The rear face of an oven drawer's door looks into the chamber, at up to 280 °C. It bears the door seal and closes the window and the insulation from behind, while the pan round it stays far cooler.

Interfaces in mm, x from the middle, z up from the pan's lower inner face:

- Pan opening: 423 wide, 121 high.
- M4 screws through ceramic bushes: x ±92 and ±135 at z 88; x ±80 and ±135 at z 40. The bushes hardly move. The four screws at z 40 also clamp the tray's front, 300 wide and from z 18 to 48, to the plate's chamber side; the handle's pull reaches the tray through the inner two.
- Seal, 6 wide, cemented on along a 323 x 108 rectangle centred at z 60. It pushes with about 10 N a metre.
- Pane behind it, 152 x 52, centred at z 88; the view is 140 x 40.
- Two support arms pass through, 2 thick and 20 high, centred at x ±186.3, z 38.
- Flux fumes; wiped with alcohol. Make 2,000 a year.

Heat, flux and wiping call for bare 304. The plate is flat, 1.2 mm thick and laser cut, with no folds to distort the seal's face.

Growth decides the rest. From 20 to 280 °C the steel grows 17e-6 x 135 x 260 = 0.6 mm at the outermost screws. Each screw therefore passes through a horizontal slot 4.5 wide and 6 long, which lets an M4 screw move 1.0 mm each way. The plate stays centred and grows outwards.

At 420 x 119.5 it leaves 1.5 mm at each end of the pan and 0.75 above and below. Its ends grow 0.9, so, mounted centrally, it doesn't press on the cooler pan. The arm openings, 5 x 23, give 1.5 mm all round, and so keep the arms out of contact with hot metal. The window is 140 x 40 with 10 mm corners and backs the pane by 6 mm.

CAD program (CadQuery, mm):

```python
"""Inner plate. It grows from the middle, along its slots.

z = 0 lies 42 below the pan's lower inner face; y runs from the pan's outer face towards the chamber.
"""

import cadquery as cq

SIDES = (1, -1)
CLEAR_M4 = 4.5
WIDTH = 425
CASE_T = 1
SILL_Z = 40
NOSE_Z = 165
NOTCH = 20  # depth of the recess in the oven's front that takes the pan
DOOR_GAP = 1
DOOR_H = NOSE_Z - SILL_Z - 2 * DOOR_GAP
DOOR_Z = (NOSE_Z + SILL_Z) / 2
WINDOW_W, WINDOW_H, WINDOW_R = 140, 40, 10
WINDOW_Z = 130
SEAL_GAP = 2.4
PLATE_T = 1.2
PLATE_BACK = NOTCH - SEAL_GAP
POST_X, PANE_POST_X, HANDLE_POST_X = 135, 92, 80  # the last takes the handle's pull to the tray
GROWTH = 1.5  # room for hot stainless to move against what holds it
HANDLE_Z = 82
ARM_T = 2
ARM_H = 20
SLIDE_X = 200
SLIDE_Z = 80
SLIDE_DEEP = 12.7
ARM_X = SLIDE_X - SLIDE_DEEP

BUSH_SEATS = [(s * x, z) for x, z in ((PANE_POST_X, WINDOW_Z), (POST_X, WINDOW_Z), (POST_X, HANDLE_Z), (HANDLE_POST_X, HANDLE_Z)) for s in SIDES]


def front_plane(y):
    """Sketches read as (x, z); a positive extrusion goes to the front."""
    return cq.Workplane("XZ", origin=(0, y, 0))


def rounded_plate(points, width, height, radius):
    return (
        front_plane(PLATE_BACK)
        .pushPoints(points)
        .rect(width, height)
        .extrude(PLATE_T)
        .edges("|Y")
        .fillet(radius)
    )


window = rounded_plate([(0, WINDOW_Z)], WINDOW_W, WINDOW_H, WINDOW_R)

# the arms pass through
arm_slots = rounded_plate(
    [(s * (ARM_X - ARM_T / 2), SLIDE_Z) for s in SIDES],
    ARM_T + 2 * GROWTH,
    ARM_H + 2 * GROWTH,
    1,
)

bush_slots = (
    front_plane(PLATE_BACK)
    .pushPoints(BUSH_SEATS)
    .slot2D(GROWTH + CLEAR_M4, CLEAR_M4)
    .extrude(PLATE_T)
)

plate = (
    rounded_plate([(0, DOOR_Z)], WIDTH - 2 * (CASE_T + GROWTH), DOOR_H - 2 * CASE_T - GROWTH, 1)
    .cut(window)
    .cut(arm_slots)
    .cut(bush_slots)
)

result = plate
```
